A mobile robot's drive wheel turns on this short shaft, which passes 4.4 N m at most and up to 530 N from the tyre. From the inner face of the inner bearing as datum, outward positive: two 6001 bearings (bore 12) fill 0 to 16, and the wheel's keyed 12 mm bore runs from 16 to 40, with a 4 mm key, an M5 end screw and a 16 mm washer; its tread is centred at 12. Inward, a coupling hub with a 10 mm bore and a 3 mm key fills -4 to -14 and its tenons reach -17.5, the motor's shaft ends at -18, and around the gap from 0 to -3 the housing is bored to 25; 400 a year, indoors, near wet floors.

Torque comes in at one end and leaves at the other, with the bearings between, so the shaft steps up from 10 to 12 mm. C45 steel is turned from both ends and the bearing seat ground to 12.01 mm for a tight fit in the inner rings.

A collar 16 mm across and 4 wide fills the gap beside the coupling and touches only the inner ring. The end screw pulls the wheel against the other ring, so the rings are clamped. For that the shaft stops at 39, 1 mm short of the wheel's face.

At the inner keyway, 1.8 mm deep, 8.2 mm is left: 4.4 N m gives about 41 MPa of shear. The tyre's load acts 4 mm inside the wheel's seat: 530 × 4 = 2.1 N m, or 12 MPa in bending. The outer keyway is 2.5 mm deep and leaves 1 mm over the M5 thread.

The model, in CadQuery:

```python
"""Axle, along z: the brief's datum, the inner face of the inner bearing, is at z = 188, and outward is +z."""

import cadquery as cq

GEAR_SHAFT = (10, 25)
BEARING = (12, 28, 8)
BEARING_X = 188
AXLE_X, AXLE_COLLAR = (171, 227), (16, 4)
KEY_IN, KEY_OUT = (3, 10, 177.5, 1.8), (4, 16, 216, 2.5)  # DIN 6885: width, length, z of the middle, depth in the shaft


def turned(points):
    """Revolves a profile of (radius, z) about z."""
    return cq.Workplane("XZ").polyline(points).close().revolve(360, (0, 0), (0, 1))


def blind_thread(d, core, depths):
    """Tapped holes: the thread, then the rest of the drilled hole with its point."""
    thread, drilled = depths
    return turned([(0, 0), (d / 2, 0), (d / 2, -thread), (core / 2, -thread), (core / 2, -drilled), (0, -drilled - 0.3 * core)])


AXLE_TAP = (14, 17)
EDGE = 0.5  # lead-in chamfer
SEAT_END_X = BEARING_X + 2 * BEARING[2]
SHAFT_D, SEAT_D, WHEEL_SEAT_D = GEAR_SHAFT[0] - 0.03, BEARING[0] + 0.01, BEARING[0] - 0.03  # f8 in the coupling, k6 in the bearings, f7 in the wheel


def key_seat(key, radius):
    """The floor of a key's pocket, on the +y side of a shaft along z."""
    return cq.Plane(origin=(0, radius - key[3], key[2]), xDir=(0, 0, 1), normal=(0, 1, 0))


def keyway(key, radius):
    return cq.Workplane(key_seat(key, radius)).slot2D(key[1], key[0]).extrude(key[0])


(start, end), collar_r, collar = AXLE_X, AXLE_COLLAR[0] / 2, BEARING_X - AXLE_COLLAR[1]
result = (
    turned([(0, start), (SHAFT_D / 2 - EDGE, start), (SHAFT_D / 2, start + EDGE), (SHAFT_D / 2, collar), (collar_r, collar), (collar_r, BEARING_X),
            (SEAT_D / 2, BEARING_X), (SEAT_D / 2, SEAT_END_X - 1), (WHEEL_SEAT_D / 2, SEAT_END_X), (WHEEL_SEAT_D / 2, end - EDGE),
            (WHEEL_SEAT_D / 2 - EDGE, end), (0, end)])
    .cut(keyway(KEY_IN, GEAR_SHAFT[0] / 2))
    .cut(keyway(KEY_OUT, BEARING[0] / 2))
    .cut(blind_thread(5, 4.2, AXLE_TAP).translate((0, 0, end)))
)
```
